Sealed lower body of a small robotic mower. Datum: ground under the drive axle's middle, nose −y, mm.
- Wheel drives: 42 mm body, face x ±121, axis y 0/z 95, screws y ±27/z 76 and 114.
- Cutter: 95 mm throat at (0,−130), deck underside z 99, screws on radius 58 at 45°; shield below, radius 86, rises to z 71.
- Caster bushes: 14.2 mm at (±90,−285), z 99–121, stems and their magnets up to z 133; screws (±65.1,−274.7).
- Battery: 96×70×22.6 from below at (0,36), plug (36,58); hatch screws (±57,8/64), (0,−8/80).
- Board screws: z 122 (0/±74,−53/33); z 111 (±26,−283); z 126.5 (±78/±102,−263).
- Cover: z 128, 4 mm cord seal, screws (±121.5,60/−55/−135/−240), (±60,−311.5), (±35,101.5).
- Hood posts: M5, (±135,−203), (±70,111), z 128.
- Rear wall, z 62: switch 19.8×12.9 at x 80; 12 mm vent at x −80.
- One-handed carrying: 190 N rearward.
- Shaded, splashed; 20,000 yearly.

So many mounts at fixed points, in one watertight wall, call for a moulding. The hood shades it, so ABS will do.

The floor has two levels. A deck at z 99 leaves room for cutter and casters, and behind it a sump drops to z 46 for motors and battery. Walls are 3 mm, with ribs under the deck. The battery pocket is closed off from the electronics except for its plug hole, and has a finger scallop at each end. Each caster bush ends in a closed tower, so water can't rise past the stem.

The rim has a groove 3.1 mm deep, which squeezes the 4 mm cord by 0.9 mm. Cover screws sit outside it in boxed lugs, so they need no seals.

The carrying handle is a trough behind the rear wall, spanning 103 mm. At 190 N it bends with 4.9 N m, about 9 MPa. Two drains keep it dry. Slides form the drive seats and the rear openings.

CAD program (CadQuery, mm):

```python
"""Tub."""

import math
import cadquery as cq

WALL = 3
DRAFT, LEAST_DRAFT = 1.0, 0.6  # degrees
LEAN = math.tan(math.radians(DRAFT))
SIDES = (1, -1)  # the mower's left and right
AXLE_Z = 95
BUFFERS = [(135, -203), (70, 111)]  # the hood floats on four rubber buffers
TUB = [(112, 92), (112, -302)]
TUB_R = 18
SUMP_Z, SUMP_Y, DECK_Z, RIM_Z = 46, -37, 99, 128
DECK_RIBS = [((x, -40), (x, -236)) for x in (66, 106)] + [((0, y), (106, y)) for y in (-196, -235)] + [((66, y), (106, y)) for y in (-78, -117, -156)] + [((28, -196), (28, -296))]
GROOVE_W = 4.9
GROOVE_DEPTH = 3.1
RIM_W = 6.6
COVER_SCREWS = [(121.5, 60), (121.5, -55), (121.5, -135), (121.5, -240), (60, -311.5), (35, 101.5)]
LUG_H = 14.5
GRIP_HALF, GRIP_Y, GRIP_W, GRIP_Z, GRIP_HEEL_Y = 51.5, 123.5, 13, (SUMP_Z, 74), 107  # the carrying handle, under the hood's tail
BAY, BAY_AT, BAY_H = (98, 72), (0, 36), 23  # battery pocket, open below
SCALLOP_W, SCALLOP_L = 26, 13  # room for a finger at each end of the pack
HATCH_SCREWS = [(57, 8), (-57, 8), (57, 64), (-57, 64), (0, -8), (0, 80)]
LEAD_AT, LEAD_HOLE = (36, 58), 18  # the pack's socket stands in this hole; its plug comes down through it with the pack
SWITCH_AT, VENT_AT = (80, 62), (-80, 62)  # x, z in the rear wall, sheltered by the hood's tail and in reach from behind
PANEL_Y, PANEL_T = 89.6, 1.9  # their seats thin the drafted wall to between 1.7 and 1.9; with its squeezed seal it is some 2.6 thick
SWITCH_CUT, SWITCH_BEZEL = (19.8, 12.9), (23, 17)  # cut-out of the standard 19 x 13 rocker for panels of 2 to 3 mm
SOCKET_HOLE = 12
MAIN_AT = (0, -10)
MAIN_Z = 122
MAIN_HOLES = [(x, y) for x in (-74, 0, 74) for y in (-43, 43)]
NOSE_AT = (0, -283)
NOSE_Z = 111
NOSE_HOLES = [(-26, 0), (26, 0)]
HALL_HOLES = [(-12, -2), (12, -2)]
SEAT_X = 121
SEAT_D = 51
SEAT_SCREWS = [(y, z) for y in (-27, 27) for z in (-19, 19)]
GEAR_D = 42
CASTER_AT = (90, -285)
STEM_TOP_Z = 127
BUSH_D = 14.2
BUSH_TAB, BUSH_TURNS = 27, (157.5, 22.5)  # to the bush's screw, left and right
TOWER_Z = 134
TOWER_WALL = 2.2
LIFT_Z, LIFT_OFF = STEM_TOP_Z - 0.5, 20  # the lift boards, behind the towers
SPINDLE = (0, -130)
DRUM_SCREW_R = 58
THROAT_R = 47.5
PILOT = {2.9: 2.3, 3.5: 2.8, 4.2: 3.4}  # cored holes for thread-forming screws


def both(half):
    """An outline from its left half."""
    return [*half, *((-p[0], *p[1:]) for p in reversed(half) if p[0])]


def pairs(spots):
    return [(side * x, y) for x, y in spots for side in SIDES]


def polar(radius, angle, about=(0, 0)):
    return (about[0] + radius * math.cos(math.radians(angle)), about[1] + radius * math.sin(math.radians(angle)))


def ring_of(radius, count, start=0, about=(0, 0)):
    return [polar(radius, start + 360 * k / count, about) for k in range(count)]


def outline(points, radius=0.0, grow=0.0):
    """A polygon with round corners, grown all round. A third number of a point is that corner's own radius."""
    corners = [cq.Vector(p[0], p[1], 0) for p in points]
    turn = math.copysign(1, sum(a.cross(b).z for a, b in zip(corners, corners[1:] + corners[:1])))
    ends = []
    for k, corner in enumerate(corners):
        come, go = (corner - corners[k - 1]).normalized(), (corners[(k + 1) % len(corners)] - corner).normalized()
        out = cq.Vector(come.y + go.y, -come.x - go.x, 0) * (turn / (1 + come.dot(go)))
        corner, r = corner + out * grow, points[k][2] if len(points[k]) > 2 else radius
        if not r:
            ends.append([corner])
            continue
        r = max(r + grow * turn * math.copysign(1, come.cross(go).z), 0.3)
        half = math.acos(come.dot(go)) / 2
        ends.append([corner - come * (r * math.tan(half)), corner + (go - come).normalized() * (r * (1 / math.cos(half) - 1)), corner + go * (r * math.tan(half))])
    edges = []
    for here, there in zip(ends, ends[1:] + ends[:1]):
        if len(here) == 3:
            edges.append(cq.Edge.makeThreePointArc(*here))
        edges.append(cq.Edge.makeLine(here[-1], there[0]))
    return cq.Wire.assembleEdges(edges)


def rect(width, length, at=(0, 0)):
    return [(at[0] + i * width / 2, at[1] + j * length / 2) for i, j in ((1, 1), (-1, 1), (-1, -1), (1, -1))]


def at_level(wire, z, plane):
    return wire.moved(cq.Location(plane) * cq.Location(cq.Vector(0, 0, z)))


def stack(points, radius, levels, plane=cq.Plane.named("XY")):
    """A solid through one outline at several levels: (height, grown by)."""
    return cq.Solid.makeLoft([at_level(outline(points, radius, grow), z, plane) for z, grow in levels], True)


def drafted(points, radius, wide, narrow, grow=0.0, draft=DRAFT, plane=cq.Plane.named("XY")):
    """An outline drawn from the level where it is widest to the other, with draft."""
    return stack(points, radius, [(wide, grow), (narrow, grow - abs(narrow - wide) * math.tan(math.radians(draft)))], plane)


def prism(points, start, end, plane=cq.Plane.named("XY"), radius=0.0, grow=0.0):
    return cq.Solid.extrudeLinear(at_level(outline(points, radius, grow), start, plane), [], plane.zDir * (end - start))


def peg(at, d, wide, narrow, draft=DRAFT, plane=cq.Plane.named("XY")):
    """A boss or a cored hole: d across at one level, tapering to the other."""
    base = cq.Plane(plane.toWorldCoords((*at, wide)), plane.xDir, plane.zDir * math.copysign(1, narrow - wide))
    height = abs(narrow - wide)
    if draft:
        solid = cq.Solid.makeCone(d / 2, d / 2 - height * math.tan(math.radians(draft)), height)
    else:
        solid = cq.Solid.makeCylinder(d / 2, height)
    return solid.moved(cq.Location(base))


def hole(at, d, start, end, plane=cq.Plane.named("XY")):
    return peg(at, d, start, end, 0, plane)


def rib(a, b, root, tip, thick=1.6, draft=LEAST_DRAFT):
    """A drafted web from a to b."""
    along = cq.Vector(*b, 0) - cq.Vector(*a, 0)
    return drafted(rect(along.Length, thick, (along.Length / 2, 0)), 0, root, tip, draft=draft, plane=cq.Plane((*a, 0), along, (0, 0, 1)))


def moved(spots, by):
    return [(x + by[0], y + by[1]) for x, y in spots]


def and_mirrored(*shapes):
    return [*shapes, *(shape.mirror("YZ") for shape in shapes)]


def group(shapes):
    """Several shapes on one workplane, to be joined or cut together."""
    return cq.Workplane("XY").newObject(shapes)


ALONG_X = cq.Plane.named("YZ")  # outlines in y, z
ALONG_Y = cq.Plane.named("XZ")  # outlines in x, z; its levels count toward the nose
LIFT_PLACES = [cq.Location(cq.Vector(side * CASTER_AT[0], CASTER_AT[1] + LIFT_OFF, LIFT_Z), cq.Vector(0, 0, 1), 180) for side in SIDES]
BUSH_SCREWS = [polar(BUSH_TAB, turn, at) for at, turn in zip(pairs([CASTER_AT]), BUSH_TURNS)]


def hall_screws(places):
    return [(place * cq.Location(cq.Vector(*at, 0))).toTuple()[0][:2] for place in places for at in HALL_HOLES]


def tub_body(inset):
    """The tub's outside, or the room in it: a tray over cutter and casters, and a sump behind."""
    body = drafted(both(TUB), TUB_R, RIM_Z + bool(inset), SUMP_Z + inset, -inset)
    return body.cut(prism([(SUMP_Y + 2, SUMP_Z - 5), (SUMP_Y, DECK_Z, 6), (-320, DECK_Z), (-320, SUMP_Z - 5)], -130, 130, ALONG_X, grow=inset))


def bay_outline(grow):
    """The battery's pocket with its two scallops."""
    x, y, finger = BAY[0] / 2 + grow, BAY[1] / 2 + grow, SCALLOP_W / 2 + grow
    return both([(x, -y, 4 + grow), (x, -finger, 2), (x + SCALLOP_L, -finger, 5 + grow), (x + SCALLOP_L, finger, 5 + grow), (x, finger, 2), (x, y, 4 + grow)])


def battery_bay(grow):
    return drafted(bay_outline(grow), 0, SUMP_Z + (1 if grow else -1), SUMP_Z + BAY_H + grow, plane=cq.Plane((*BAY_AT, 0), (1, 0, 0), (0, 0, 1)))


def outward(x, y):
    """A plane at a point outside the tub, its x pointing away from the nearest wall."""
    (side, rear), (_, front) = TUB
    return cq.Plane((x, y, 0), (0, y, 0) if y > rear or y < front else (x, 0, 0), (0, 0, 1)), max(y - rear, front - y, abs(x) - side)


def cover_lug(x, y):
    """A cover screw's boss, tied to the tub's wall by a box that is cored from below."""
    place, reach = outward(x, y)
    box = drafted([(4, 3.3, 3.5), (-reach - 1, 7.5), (-reach - 1, -7.5), (4, -3.3, 3.5)], 0, RIM_Z, RIM_Z - LUG_H, plane=place)
    core = drafted([(-3.6, 3.2), (-reach - 2, 5.5), (-reach - 2, -5.5), (-3.6, -3.2)], 1, RIM_Z - LUG_H - 1, RIM_Z - GROOVE_DEPTH - WALL + 0.5, plane=place)
    return box.cut(core)


def grip_bar(inset):
    """The handle's bar, a trough that is cored from above."""
    low, top = GRIP_Z
    return stack(rect(2 * GRIP_HALF + 11, GRIP_W, (0, GRIP_Y)), 4.5, [(top + bool(inset), -inset), (low + 3 + inset * 0.4, -0.45 - inset), (low + inset, -3.3 - inset * 0.4)])


GRIP_SLOPE = [(GRIP_HEEL_Y, RIM_Z), (GRIP_Y - GRIP_W / 2 - 0.5, GRIP_Z[1])]  # upper edge of the handle's cheeks


def grip_cheek():
    near, far, low = TUB[0][1] - WALL, GRIP_Y - GRIP_W / 2 + 1.5, GRIP_Z[0] + 5
    side = prism([(near, RIM_Z), *GRIP_SLOPE, (far, GRIP_Z[1]), (far, low), (near, low)], GRIP_HALF - 3, GRIP_HALF + 3, ALONG_X)
    return side.intersect(rib((GRIP_HALF, near - 2), (GRIP_HALF, far + 2), RIM_Z + 1, low - 1, 3.6))


def panel_seats(reach=3):
    """Flat seats and holes in the rear wall, for the main switch and the breather."""
    grow, inside = reach * LEAN, PANEL_T + 1 - PANEL_Y
    switch = drafted(rect(*SWITCH_BEZEL, SWITCH_AT), 1, -PANEL_Y - reach, -PANEL_Y, 1 + grow, plane=ALONG_Y).fuse(prism(rect(*SWITCH_CUT, SWITCH_AT), -PANEL_Y - 1, inside, ALONG_Y))
    vent = peg(VENT_AT, 19 + 2 * grow, -PANEL_Y - reach, -PANEL_Y, plane=ALONG_Y).fuse(hole(VENT_AT, SOCKET_HOLE, -PANEL_Y - 1, inside, ALONG_Y))
    return [switch, vent]


def board_posts():
    """x, y, foot and top of each post that carries a board."""
    floor = lambda x, y: DECK_Z if y < SUMP_Y else SUMP_Z + BAY_H * (abs(x) < BAY[0] / 2)
    boards = ((moved(MAIN_HOLES, MAIN_AT), MAIN_Z), (moved(NOSE_HOLES, NOSE_AT), NOSE_Z), (hall_screws(LIFT_PLACES), LIFT_Z))
    return [(x, y, floor(x, y), z) for spots, z in boards for x, y in spots]


def make_tub():
    floor, deck = SUMP_Z + WALL, DECK_Z + WALL
    seat = cq.Plane((0, 0, AXLE_Z), (0, 1, 0), (1, 0, 0))
    wall_x = TUB[0][0] - 2
    drum_screws = ring_of(DRUM_SCREW_R, 4, 45, SPINDLE)
    tub = cq.Workplane(obj=tub_body(0))
    tub = tub.union(group([drafted(both(TUB), TUB_R, RIM_Z, RIM_Z - GROOVE_DEPTH - WALL, RIM_W)]))
    tub = tub.union(group([cover_lug(*at) for at in pairs(COVER_SCREWS)]))
    tub = tub.union(group([grip_bar(0), *and_mirrored(grip_cheek())]))
    tub = tub.cut(group([grip_bar(2.6), *(hole(at, 4, GRIP_Z[0] - 1, GRIP_Z[0] + 4) for at in pairs([(GRIP_HALF - 2, GRIP_Y)]))]))  # with two drains
    for x, y in pairs(BUFFERS):  # ears for the hood's buffers, on two webs each
        ear, reach = outward(x, y)
        tub = tub.union(group([drafted([(9, 10, 6), (-reach - 1, 10), (-reach - 1, -10), (9, -10, 6)], 0, RIM_Z, RIM_Z - 3, plane=ear)]))
        tub = tub.union(group([rib((-reach - 1.5, v), (2, v), RIM_Z - 1, RIM_Z - 16, 2).moved(cq.Location(ear)) for v in (-8, 8)]))
    # seats for the wheel drives
    tub = tub.union(group(and_mirrored(peg((0, 0), SEAT_D + 0.4, wall_x, SEAT_X, plane=seat), *(peg(at, 8.5, wall_x, SEAT_X, plane=seat) for at in SEAT_SCREWS))))
    tub = tub.union(group([peg(at, 7.5, DECK_Z + 1, DECK_Z - 11) for at in drum_screws]))
    tub = tub.union(group([rib((x, SUMP_Y + 4), (x, -16), SUMP_Z + 1, SUMP_Z - 6, 2) for x in range(-90, 91, 20)]))  # guard ribs behind the cutter
    tub = tub.union(group(and_mirrored(*(rib(a, b, DECK_Z + 1, DECK_Z - 9, 2.1) for a, b in DECK_RIBS))))
    tub = tub.cut(group([tub_body(WALL)]))
    groove = stack(both(TUB), TUB_R, [(RIM_Z - GROOVE_DEPTH, GROOVE_W), (RIM_Z + 1, GROOVE_W + 0.1)])
    tub = tub.cut(group([groove.cut(stack(both(TUB), TUB_R, [(RIM_Z - GROOVE_DEPTH - 1, 0.1), (RIM_Z + 2, -0.1)]))]))
    # inside
    tub = tub.union(group([battery_bay(WALL), *(peg(at, 7.5, floor - 1, SUMP_Z + 12) for at in HATCH_SCREWS)]))
    tub = tub.union(group([peg(at, BUSH_D + 0.2 + 2 * TOWER_WALL, deck - 1, TOWER_Z + TOWER_WALL, LEAST_DRAFT) for at in pairs([CASTER_AT])] + [peg(at, 7.5, deck - 1, DECK_Z + 12.5) for at in BUSH_SCREWS]))
    tub = tub.union(group([peg((x, y), 6.5 + (top - foot) * LEAN * 1.5, foot + 1, top, 0.75) for x, y, foot, top in board_posts()]))
    webs = [((65, SPINDLE[1]), (111, SPINDLE[1])), ((30, -188), (30, -250)), ((52, -170), (CASTER_AT[0], -250)), ((CASTER_AT[0], -249), (CASTER_AT[0], CASTER_AT[1] + 8)), ((0, -250), (111, -250)), ((58, -100), (111, -75))]
    tub = tub.union(group(and_mirrored(*(rib(a, b, deck - 1, deck + 7, 1.8).intersect(tub_body(1.2)) for a, b in webs))))
    # openings
    tub = tub.cut(group([battery_bay(0), hole(SPINDLE, 2 * THROAT_R, DECK_Z - 1, deck + 1), hole(LEAD_AT, LEAD_HOLE, SUMP_Z + BAY_H - 1, SUMP_Z + BAY_H + 4)]))
    tub = tub.cut(group(panel_seats()))
    tub = tub.cut(group(and_mirrored(peg((0, 0), GEAR_D + 1, SEAT_X + 1, wall_x - 3, plane=seat), *(hole(at, PILOT[4.2], SEAT_X + 1, SEAT_X - 10, seat) for at in SEAT_SCREWS))))
    tub = tub.cut(group([peg(at, BUSH_D + 0.22, DECK_Z - 1, TOWER_Z, LEAST_DRAFT) for at in pairs([CASTER_AT])] + [hole(at, PILOT[3.5], DECK_Z - 1, DECK_Z + 10.3) for at in BUSH_SCREWS]))
    tub = tub.cut(group([hole(at, 5.5, RIM_Z - 4, RIM_Z + 1) for at in pairs(BUFFERS)]))
    tub = tub.cut(group([hole(at, PILOT[3.5], RIM_Z + 1, RIM_Z - 12) for at in pairs(COVER_SCREWS)]))
    tub = tub.cut(group([hole(at, PILOT[3.5], deck + 1, DECK_Z - 8.5) for at in drum_screws]))
    tub = tub.cut(group([hole(at, PILOT[3.5], SUMP_Z - 1, SUMP_Z + 9.8) for at in HATCH_SCREWS]))
    tub = tub.cut(group([hole((x, y), PILOT[2.9], top + 1, top - 9.5) for x, y, foot, top in board_posts()]))
    tub = tub.cut(group([peg((x, y), 3.2 + (top - foot) * LEAN * 1.5, foot - 1, top - 12, 0.75) for x, y, foot, top in board_posts() if top - foot > 15]))
    return tub


result = make_tub()
```
